White outer cladding for the front left corner of a small vehicle's upper body. Datum: x forward of the middle, y left of the centreline, z above the ground, in mm.

- Cage post: face at y = 432, M5 threads at x = 1008, z = 700, 760, 1150 and 1210.
- Inset panel: outer face y = 460, 2 thick, on bosses 23 long.
- Roof frame and side panel meet it at x = 995; the bumper ends at z = 650; the black front cover begins at y = 396, with rubber piping 2 thick between.
- Outline from the side: upright at x = 1268 up to z = 847, then curving back to x = 995, z = 1361.
- Lidar pod: faces 45 degrees to the left of straight ahead; its back fits a 66 radius about x = 1202, y = 394. M6 screws at z = 665 and 724, lead at z = 686, through a metal bracket behind.
- Driver access at (x, z) = (1160, 830), (1120, 1120), (1142, 723), (1164, 723); speaker lead at (1097, 755).
- Sun and rain. 300 a year.

The piece is a shell some 710 mm tall, 270 mm long and 62 mm deep, curved two ways. For 300 a year an injection tool of that size does not pay, so it is vacuum formed in ABS with a 3 mm wall, then drilled and painted.

- The corner is rounded at 66 mm, so the lidar pod sits flat against it and its screws clamp the plastic to the bracket.
- A flat land at y = 435 lies on the post with its back and carries the panel's bosses on its front, which brings the panel flush with the white rim at y = 460.
- The step between rim and land leans 16 degrees and the outer edge 3 degrees, so the shell leaves its form.
- It ends at x = 999.8, which still lies on the post and leaves a joint of 5 mm to the roof frame, whose end is at x = 994.8. That frame is also of ABS and 1990 mm long, and 30 K of sun makes it grow at each end by 995 x 0.00008 x 30 = 2.4 mm. It would close a joint of 0.4 mm and press on this piece with 2 mm to spare. A strip of sponge rubber, glued to both edges, fills the 5 mm: the sun squeezes it to 2.6 mm, and 30 K of cold stretches it to 7.4 mm.
- Screw holes are 5.5 mm for M5. The ways for a driver are 12 and 14 mm, and the inset panel hides them.

The model, in build123d:

```python
"""Front left pillar."""

from functools import cache
from math import cos, radians, sin, sqrt, tan
from build123d import *

ADD, CUT, KEEP = Mode.ADD, Mode.SUBTRACT, Mode.INTERSECT
BOTH = (1, -1)
WALL = 3
SIDE_Y = 460
BELT_Z = 652
ROOF_Z, ROOF_FLAT = 1427, 170
ROOF_ARCS = ((5400, 8.3), (350, 78), (1200, 90))  # radius, and the slope at which each arc ends
EDGE_R, CREST, BLACK_Y = 66, 75, 396
LAND_Y, STEP_SLOPE = 435, 74
ROOF_DROP = 7
DOOR_X = 995
SETBACK = 4.8  # from DOOR_X: leaves 5 for a strip of sponge rubber, as the roof frame grows by 2.4 in the sun
VENT_AT = (1097, 755)
POD_TURN = 45
HINGE_Z = (730, 1180)


def rad(angle):
    """Sine and cosine."""
    return sin(radians(angle)), cos(radians(angle))


def across(axis, at=0.0):
    """The plane square to an axis: sketches on it read (y, z), (x, z) or (x, y)."""
    return {"x": Plane.YZ.offset(at), "y": Plane.XZ.offset(-at), "z": Plane.XY.offset(at)}[axis]


def prism(sketch, axis, start, end, mode=ADD):
    """Extrudes a sketch along an axis."""
    way = Vector(*(float(axis == a) for a in "xyz"))
    extrude(across(axis, start) * sketch, amount=abs(end - start), dir=way * (1 if end > start else -1), mode=mode)


def block(x0, x1, y0, y1, z0, z1, mode=ADD):
    with Locations(((x0 + x1) / 2, (y0 + y1) / 2, (z0 + z1) / 2)):
        Box(abs(x1 - x0), abs(y1 - y0), abs(z1 - z0), mode=mode)


def discs(d, spots=((0, 0),)):
    with BuildSketch() as s:
        with Locations(*spots):
            Circle(d / 2)
    return s.sketch


def holes(d, axis, start, end, spots=((0, 0),)):
    prism(discs(d, spots), axis, start, end, CUT)


def crown_arcs(top, flat, arcs, inset):
    """Centre, radius, first and last slope of each arc of a crowned outline."""
    u, v, a, out = flat, top - inset, 0, []
    for r, b in arcs:
        r -= inset
        cu, cv = u - r * rad(a)[0], v - r * rad(a)[1]
        out.append((cu, cv, r, a, b))
        u, v, a = cu + r * rad(b)[0], cv + r * rad(b)[1], b
    return out


def crown_line(top, flat, arcs, inset, bottom):
    """A level top that falls away through tangent arcs to both sides."""
    with BuildLine() as line:
        Line((-flat, top - inset), (flat, top - inset))
        for side in BOTH:
            for cu, cv, r, a, b in crown_arcs(top, flat, arcs, inset):
                spots = [(side * (cu + r * rad(t)[0]), cv + r * rad(t)[1]) for t in (a, (a + b) / 2, b)]
                ThreePointArc(*spots)
            u, v = spots[-1]
            Line((u, v), (u + side * (v - bottom) * tan(radians(90 - b)), bottom))
    return line.wire()


def crowned(top, flat, arcs, inset, bottom):
    line = crown_line(top, flat, arcs, inset, bottom)
    return Sketch([Face(Wire([*line.edges(), Edge.make_line(line @ 0, line @ 1)]))])


def side_view(inset, bottom=BELT_Z):
    """The upper body seen from the side."""
    return crowned(ROOF_Z, ROOF_FLAT, ROOF_ARCS, inset, bottom)


def end_x(z, inset=ROOF_DROP):
    """Where the end of the upper body lies at a height, and the sine of its slope there."""
    for cu, cv, r, a, b in crown_arcs(ROOF_Z, ROOF_FLAT, ROOF_ARCS, inset):
        if z >= cv + r * rad(b)[1]:
            return cu + sqrt(r * r - (z - cv) ** 2), sqrt(1 - ((z - cv) / r) ** 2)
    return cu + r, 1


END_X = end_x(BELT_Z, 0)[0]
CORNER = (END_X - EDGE_R, SIDE_Y - EDGE_R)  # centre of the upright corner's round
POD_SCREWS_Z, POD_CABLE_Z = (665, 724), 686
BRACKET_Z = 723
BRACKET_SCREWS = [(x, BRACKET_Z) for x in (1142, 1164)]
HINGE_SCREWS = [(1008, z + dz) for z in HINGE_Z for dz in (-30, 30)]
COVER_SCREWS, COVER_WAY = ((1160, 830), (1120, 1120)), 14


def surround_section(wall, back):
    """The surround's rim as (inset, y): rounded edge, crest, drafted step and land."""
    s, c = rad(STEP_SLOPE)
    step, run = CREST - wall * (1 - c) / s, (SIDE_Y - LAND_Y) * c / s
    with BuildSketch() as rim:
        with BuildLine():
            edge = CenterArc((EDGE_R, SIDE_Y - EDGE_R), EDGE_R - wall, 90, 87)
            crest = Polyline(edge @ 0, (step, SIDE_Y - wall), (step + run, LAND_Y - wall), (100, LAND_Y - wall), (100, back))
            Polyline(crest @ 1, ((edge @ 1).X - ((edge @ 1).Y - back) * tan(radians(3)), back), edge @ 1)
        make_face()
        fillet(rim.vertices().sort_by_distance((step, SIDE_Y - wall, 0))[0], 11.5 - wall)
        fillet(rim.vertices().sort_by_distance((step + run, LAND_Y - wall, 0))[0], 6.5 + wall)
    return rim.sketch


@cache
def surround_body(wall, back, bottom):
    """The white frame of a flank, as a solid."""
    section, foot = surround_section(wall, back), Plane((END_X, 0, bottom), x_dir=(-1, 0, 0), z_dir=(0, 0, -1))
    with BuildPart() as p:
        sweep(foot * section, Plane.XZ * crown_line(ROOF_Z, ROOF_FLAT, ROOF_ARCS, 0, bottom))
        prism(side_view(100, bottom), "y", back, LAND_Y - wall)
    return p.part


@cache
def surround(x0, x1, z0):
    """The frame is formed in three lengths; this one meets the next in line with the side panel's edge"""
    outer, inner = surround_body(0, 380, BELT_Z - 5), surround_body(WALL, 370, BELT_Z - 10)
    with BuildPart() as p:
        add(outer)
        block(x0, x1, BLACK_Y + 2, SIDE_Y + 5, z0, ROOF_Z + 5, KEEP)
        add(inner, mode=CUT)
    return p.part


def pod_plane(z):
    """On the front left corner's round, looking out toward the lidar."""
    s, c = rad(POD_TURN)
    return Plane((CORNER[0] + EDGE_R * c, CORNER[1] + EDGE_R * s, z), x_dir=(-s, c, 0), z_dir=(c, s, 0))


POD_HOLES = ((6.6, POD_SCREWS_Z[0]), (6.6, POD_SCREWS_Z[1]), (12, POD_CABLE_Z))
front = True

plain = surround(DOOR_X + SETBACK, END_X + 5, BELT_Z + 1)
with BuildPart() as p:
    add(plain)
    holes(COVER_WAY, "y", LAND_Y - 10, LAND_Y + 2, COVER_SCREWS)
    holes(5.5, "y", LAND_Y - 10, LAND_Y + 2, HINGE_SCREWS)
    if front:
        holes(12, "y", LAND_Y - 10, LAND_Y + 2, [VENT_AT, *BRACKET_SCREWS])
        for d, z in POD_HOLES:
            with Locations(pod_plane(z)):
                Cylinder(d / 2, 20, mode=CUT)

result = p.part
```
